A humanoid's upper arm ends in two parallel 3 mm plates with 36 mm between them. Between these plates, on the elbow axis, we need the piece that holds the forearm's bearings.

Each plate has a 20 mm hole on the axis. The bearings are two 688s (8 x 16 x 5); their outer faces must be flush with the plates' outer faces, 42 mm apart. An 8 mm pin runs through both, with a sleeve of 10.5 mm diameter between the inner rings.

The elbow's gear wheel sits on the pin outside one plate, 28 mm from the middle. At the peak of 5.7 N m it pushes sideways with 200 N, which puts about 250 N on the nearer bearing. The elbow swings through 130°. Make 20 a year.

The plates are thinner than the bearings, and their screws would let two separate seats stand out of line. One turned hub with a seat at each end solves both.

It is a 24 mm barrel, 36 mm long, which also sets the distance between the plates. At each end a spigot just under 20 mm goes through the plate, flush with its outer face. The plates trap the barrel by its shoulders, so the hub needs no screws of its own.

Each seat is 5 mm deep and leaves 2 mm of wall in the spigot, enough for 250 N in 6061-T6. Between the seats the bore narrows to 13.5 mm. That gives the outer rings a shoulder and clears the sleeve by 1.5 mm all round. The outer edges and seat mouths have small chamfers to lead plates and bearings in.

The model, in build123d:

```python
"""Elbow hub."""

from collections import namedtuple
from build123d import *

def grid(us, vs):
    return [(u, v) for u in us for v in vs]


def both(size):
    return -size, size


THIN = 3
PILOT_PLAY = 0.04  # comes off every spigot
SEAT_GRIP = 0.02  # an N7 seat, where a bearing has a shoulder on one side only
Servo = namedtuple("Servo", "name width length thick nose horn boss circle screw mounts idler amps")  # amps: at rated torque
SMALL = Servo("Small", 36, 51, 36, 12, 22, 8, 16, 2, grid(both(14), (12, 34)), True, 0.7)
Bearing = namedtuple("Bearing", "name bore outside width shoulder")
ELBOW_BEARING = Bearing("688", 8, 16, 5, 10.6)
ELBOW_PILOT = 20
ELBOW_FACE = SMALL.thick / 2 + THIN


def outline(corners, radius=3):
    with BuildSketch(mode=Mode.PRIVATE) as sketch:
        turning = sum(a[0] * b[1] - a[1] * b[0] for a, b in zip(corners, [*corners[1:], corners[0]]))
        Polygon(*(corners if turning > 0 else corners[::-1]), align=None)
        if radius:
            fillet(sketch.vertices(), radius)
    return sketch.sketch


def turned(corners, mode=Mode.ADD):
    """Revolves (diameter, z) corners about z; a third number chamfers that corner."""
    points, spots = [], [Vector(c[0] / 2, c[1]) for c in corners]
    for k, (corner, spot) in enumerate(zip(corners, spots)):
        beside = (spots[k - 1], spots[(k + 1) % len(spots)])
        points += [spot + (other - spot).normalized() * corner[2] for other in beside] if len(corner) > 2 else [spot]
    revolve(Plane.XZ * outline([(p.X, p.Y) for p in points], 0), Axis.Z, mode=mode)


bearing, pilot, seat = ELBOW_BEARING, ELBOW_PILOT - PILOT_PLAY, ELBOW_BEARING.outside - SEAT_GRIP / 2
half = [(24, SMALL.thick / 2), (pilot, SMALL.thick / 2), (pilot, ELBOW_FACE, 0.3), (seat, ELBOW_FACE, 0.3),
        (seat, ELBOW_FACE - bearing.width), (13.5, ELBOW_FACE - bearing.width)]
with BuildPart() as hub:
    turned(half + [(d, -z, *rest) for d, z, *rest in half[::-1]])

result = hub.part
```
